This is the inner wall of a water-jacketed vacuum chamber, 40 a year, with a melt of 1 kg inside; it needs a clear bore of 300 mm, has vacuum within and water at up to 3 bar outside, and the jacket's inner face, 330 mm across, must leave at least 10 mm for the water. It joins a stainless floor and a stainless top flange gas-tight; their faces are 299 mm apart, and it enters 2 mm into the floor and 4 mm into the flange. Tubes are welded through it, at angles counted from the right and heights above the floor: 156 mm across at 270° and 130 mm, 102 mm at 0° and 196 mm, and three of 20 mm at 58°, 79° and 100°, all at 214 mm.

Vacuum inside and 3 bar of water outside make a difference of 4 bar. A 4 mm wall of 304 stainless steel keeps the plain cylinder at 0.4 × 154 / 4 = 15 MPa, welds to floor and flange without a filler of another kind, and stands up to water. Pressure from outside can also buckle it: without any help from its ends, the plain cylinder would give way at 2 × 193,000 / 0.91 × (4 / 304)³ = 0.97 MPa, 2.4 times the load, and floor and flange hold it round besides. Its outside is then 308 mm, which leaves 11 mm for the water.

The sheet is cut, rolled to a 300 mm bore and closed with one long seam. That needs no tool, which suits 40 a year. The height is 299 + 2 + 4 = 305 mm, so that both ends stand in their recesses and are located for welding.

The five ports are bored after the wall is welded up, because rolling and seam would pull cut holes out of round and out of line. Each is 0.2 mm wider than its tube, for welding.

CAD program (build123d, mm):

```python
"""Shell. Its lower end is z = 0, 2 mm below the floor's face; TOP_Z, WINDOW_Z and the like are heights above the ground under the machine."""

from math import cos, radians, sin
from build123d import *

UP = (0, 0, 1)
RIGHT = (1, 0, 0)
BACK = (0, 1, 0)
CUT = Mode.SUBTRACT
WELD_PLAY = 0.2
KF = {16: (30, 17.2, 20, 16), 25: (40, 26.2, 28, 24), 40: (55, 41.2, 45, 38)}  # ISO 2861: rim, recess, tube, bore
TOP_Z = 830
FLOOR_T = 16
BORE = 300
SHELL_T = 4
JACKET_D = 334
LID_T = 16
FLANGE_T = 14
LID_TOP = 1175
FLOOR_Z, LID_Z = TOP_Z + FLOOR_T, LID_TOP - LID_T
FLANGE_Z = LID_Z - FLANGE_T
SHELL_SOCKET = 4
SHELL_Z = FLOOR_Z - 2
NECK_D = 156
GAS_Z = 1060
GAS_PORTS = (58, 79, 100)
WINDOW_Z = 976
TILT_Z = 1042
SLEEVE_D = 102


def at(point, z=UP, x=None):
    """A place with its z along a direction."""
    return Location(Plane(origin=point, z_dir=z, x_dir=x or (BACK if abs(Vector(z).X) > 0.999 else RIGHT)))


def polar(r, angle, z=0):
    return (r * cos(radians(angle)), r * sin(radians(angle)), z)


def radial(r, angle, z=0):
    """A place on a cylinder about z, looking outward, with its y upward."""
    return at(polar(r, angle, z), polar(1, angle), polar(1, angle + 90))


def raised(sketch, z0, z1, on=None, mode=Mode.ADD):
    """Extrudes a sketch from z0 to z1 of a place."""
    plane = Plane(on or Location()).offset(z0)
    extrude(plane * sketch, amount=z1 - z0, dir=plane.z_dir, mode=mode)


def boss(d, z0, z1, points=((0, 0),), on=None, mode=Mode.ADD):
    with BuildSketch() as s:
        with Locations(*points):
            Circle(d / 2)
    raised(s.sketch, z0, z1, on, mode)


def holes(d, z0, z1, points=((0, 0),), on=None):
    boss(d, z0, z1, points, on, CUT)


def outline(points):
    """A polygon; a third number rounds that corner."""
    with BuildSketch() as s:
        Polygon(*[p[:2] for p in points], align=None)
        for p in points:
            if len(p) > 2:
                fillet(s.vertices().sort_by_distance((*p[:2], 0))[0], p[2])
    return s.sketch


def turned(profile, on=None, mode=Mode.ADD):
    """Revolves a profile of (radius, z) about the z of a place."""
    on = on or Location()
    revolve(on * (Plane.XZ * outline(profile)), Axis(on), mode=mode)


def collar(d, bore, z0, z1, on=None, mode=Mode.ADD):
    turned([(bore / 2, z0), (d / 2, z0), (d / 2, z1), (bore / 2, z1)], on, mode)


SHELL_PORTS = [(NECK_D, 270, WINDOW_Z), (SLEEVE_D, 0, TILT_Z), *[(KF[16][2], angle, GAS_Z) for angle in GAS_PORTS]]  # tube, angle, height


def wall_ports(ports, z0):
    """The bores through a wall that begins at the height z0."""
    for d, angle, z in ports:
        holes(d + WELD_PLAY, 100, JACKET_D, on=radial(0, angle, z - z0))


with BuildPart() as p:
    collar(BORE + 2 * SHELL_T, BORE, 0, FLANGE_Z + SHELL_SOCKET - SHELL_Z)
    wall_ports(SHELL_PORTS, SHELL_Z)

result = p.part
```
